- Hides the steel bracket behind a desk and guides the screen's leads down past it.
- Datums: the bracket's rear face, its centre line and the desk top. The bracket is 50 mm wide and 6 mm thick, and ends 89 mm below the desk top. The clamp's lower bracket, 40 mm wide and 6 mm thick, is screwed to its front face on the centre line and keeps the desk's edge 6 mm off that face.
- Button-head screws, 10.5 mm across and 3.3 mm high, stand on the rear face on the centre line. One is always 48 mm below the desk top; a second is at 19 or 77 mm.
- Two leads, up to 6 mm thick, enter from above and leave below.
- A wall may be close: no more than 18 mm behind the rear face.
- The user removes and refits it by hand when changing the clamp's range.
- Indoors, wiped clean; 100,000 a year.

It needs no strength, only a tidy shape and a hold that releases by hand, so it is an ABS moulding with 2 mm walls and no screws. Four hooks reach round the bracket's edges and catch its front face by 0.8 mm. Behind each hook a window in the back wall lets the mould form the barb with a straight pull, without slides. The barbs' catching faces slope at 33° to the pull, like the lead-in at the hooks' tips: faces square to the pull would lock, as the sides offer no grip to spread the hooks by 0.8 mm. Friction of about 0.3 adds 17° to the slope, and the sum of 50° is far from the 90° at which a catch locks, so the cover comes off with about the force that fits it. With these slopes the hooks reach 3.8 mm past the bracket's front face, which leaves 2.2 mm to the desk's edge.

The back stands 15 mm behind the bracket's rear face, which leaves 13 mm inside. Two long ribs, 17 mm either side of centre, rest on the bracket and keep that depth when the cover is pressed. Between each rib and the screw heads there is nearly 12 mm for a lead.

A short centre rib ends just above the screw at 48 mm. That screw is present in both clamp settings, so it always stops the cover sliding down.

The top is open, and a 30 mm wide outlet in the floor lets the leads out.

The model, in OpenSCAD:

```openscad
// Rear cover. z = 0 is the desk top and y = 0 the bracket's centre line; the bracket's rear face is at x = -34, and the desk lies toward +x.

$fn = 96;

DRAFT = 1;
WALL = 2; // mouldings
STEEL_T = 6;
BRACKET_X = -28;
BRACKET_W = 50;
BRACKET_HOLES = [-19, -48, -77];
REAR_W = 54.5;
REAR_SIDE = -42;
REAR_TOP = 8;
REAR_END = -94;
REAR_X = -49; // its raised back leaves 13 mm for cables
OUTLET_W = 30;
REAR_RIM = -31.5;
REAR_HOOKS = [-12, -60];
HOOK_L = 10;
BARB = 0.8;
eps = 0.01;

// A centred rectangle, extruded by h and narrowing by the taper angle on each side.
module drafted(size, h, taper) {
    inward = 2 * h * tan(taper);
    linear_extrude(h, scale = [1 - inward / size[0], 1 - inward / size[1]], slices = 1)
        square(size, center = true);
}

// The cover's block with its bevelled back, or the room in it, which starts above the rim by over.
module rear_body(inset, over = 0) {
    y = REAR_W / 2 - inset;
    side = REAR_SIDE + 0.4 * inset;
    end = REAR_END + inset;
    top = REAR_TOP + inset;
    r = 10 - inset;
    h = REAR_RIM - REAR_X - inset + over;
    intersection() {
        translate([REAR_RIM + over, 0, 0])
            rotate([0, -90, 0])
                hull() {
                    for (s = [-1, 1])
                        translate([end + r, s * (y - r), 0])
                            cylinder(h = h, r1 = r, r2 = r - h * tan(DRAFT));
                    translate([(end + r + top) / 2, 0, 0])
                        drafted([top - end - r, 2 * y], h, DRAFT);
                }
        // bevels
        translate([0, 0, REAR_END - eps])
            linear_extrude(REAR_TOP + WALL - REAR_END + 2 * eps)
                polygon([
                    [side + 12, y + 12], [side - 12, y - 12],
                    [side - 12, 12 - y], [side + 12, -y - 12]
                ]);
    }
}

y = REAR_W / 2;
edge = BRACKET_W / 2;
back = BRACKET_X - STEEL_T;
hook = [
    [REAR_RIM, y],
    [BRACKET_X + 3.8, y - 0.3],
    [BRACKET_X + 3.8, edge + 0.5],
    [BRACKET_X + 1.8, edge - BARB],
    [REAR_RIM - eps, edge - BARB],
    [REAR_RIM - eps, y - eps] // rooted in the rim
];

// the windows' cores end in the barbs' catching faces, which slope like the lead-in so that a pull spreads the hooks
catch = BRACKET_X + 0.35; // where these faces pass the bracket's edges
module cores() {
    translate([0, 0, REAR_END])
        linear_extrude(-REAR_END)
            polygon([
                [REAR_X - 2, edge + 1.3], [catch - 2, edge + 1.3], [catch + 2, edge - 1.3],
                [catch + 2, 1.3 - edge], [catch - 2, -edge - 1.3], [REAR_X - 2, -edge - 1.3]
            ]);
}

// cable outlet
module outlet() {
    translate([REAR_RIM + 0.5, 0, REAR_END + 1.5])
        rotate([0, -90, 0])
            drafted([5, OUTLET_W], REAR_RIM - REAR_X - WALL, DRAFT);
}

// hooks round the bracket
module clip(z) {
    intersection() {
        translate([0, 0, z])
            linear_extrude(2 * HOOK_L, center = true)
                polygon(hook);
        translate([REAR_RIM - eps, 25, z])
            rotate([90, 0, 90])
                drafted([10, HOOK_L], BRACKET_X + 4 - REAR_RIM + eps, 2);
    }
}

module windows(z) {
    intersection() {
        for (s = [-1, 1])
            translate([REAR_X - 1, s * (edge - 1.2), z])
                rotate([90, 0, 90])
                    drafted([4, HOOK_L + 2.4], BRACKET_X + 2 - (REAR_X - 1), 1.5);
        cores();
    }
}

// two ribs stand on the bracket and a short one rests on its screw, with a cable way on each side
rib_x = REAR_X + WALL - 0.5;
module rib(y, z, length) {
    translate([rib_x, y, z])
        rotate([90, 0, 90])
            drafted([1.6, length], back - rib_x, 0.6);
}

union() {
    difference() {
        union() {
            difference() {
                rear_body(0);
                rear_body(WALL, eps);
                outlet();
            }
            for (z = REAR_HOOKS) {
                clip(z);
                mirror([0, 1, 0]) clip(z);
            }
        }
        for (z = REAR_HOOKS)
            windows(z);
    }
    for (s = [-1, 1])
        rib(s * 17.8, (REAR_END + 9) / 2, -(REAR_END + 9));
    rib(0, BRACKET_HOLES[1] + 11.15, 11.7);
}
```
